- Leads the motor cables of a robot's elbow and wrist from a free hose loop into the hollow arm.
- Arm end: a 58 mm bore through a 26 mm wall of cast aluminium, with a flat spot face 72 mm across and, at the bore's mouth, a lead-in of 0.8 mm at 45 degrees. Datum: this face, on the bore's axis.
- Hose end: a split clip that grips a 60 mm tube over its last 16 mm and holds a corrugated hose of 48 mm bore. The tube must end 280 mm out from the datum.
- The cables must meet no step narrower than the hose.
- Load: the hose's pull, and now and then a fitter who holds on to it. Take 500 N across the free end.
- It must not work loose as the arm swings. Dusty hall.
- 200 a year.

Drawn 6061 tube of 60 x 5 mm already fits the clip, and its 50 mm bore is wider than the hose. Only the ends need a lathe.

At the arm end a spigot, 24 mm long, is turned to 57.92 mm. In the 58 mm bore that leaves 0.04 mm all round for retaining compound, which needs no flange or screws and can't rattle loose. The spigot is 2 mm shorter than the wall is thick, so no edge stands into the arm where the cables turn. The 1 mm shoulder behind it sets the length. Its broken edge comes to rest on the cone of the bore's lead-in, 0.25 mm below the face, so the tube ends 279.75 mm out; the clip sits on the tube and moves with it, and the free loop of hose takes up the 0.25 mm.

The spigot is also the weakest section. With 500 N at the far end it sees 140 N m, about 17 MPa, so the wall is set by clip and bore, not by strength.

The model, in OpenSCAD:

```openscad
// Guide tube.

$fn = 96;

GLUE_GAP = 0.04;
GUIDE_D = 60;
GUIDE_SEAT_Y = -108;
GUIDE_END_Y = -388;

GUIDE_L = GUIDE_SEAT_Y - GUIDE_END_Y;
edge = 0.45;

spigot_l = 24;
spigot_r = (GUIDE_D - 2 - 2 * GLUE_GAP) / 2;
outer_r = GUIDE_D / 2;
bore_r = (GUIDE_D - 10) / 2;

// The wall as (radius, z) corners, with its outer corners broken.
GUIDE_TUBE = [
    [bore_r + edge, -spigot_l],
    [spigot_r - edge, -spigot_l],
    [spigot_r, -spigot_l + edge],
    [spigot_r, 0],
    [outer_r - edge, 0],
    [outer_r, edge],
    [outer_r, GUIDE_L - edge],
    [outer_r - edge, GUIDE_L],
    [bore_r + edge, GUIDE_L],
    [bore_r, GUIDE_L - edge],
    [bore_r, -spigot_l + edge]
];

rotate_extrude()
    polygon(GUIDE_TUBE);
```
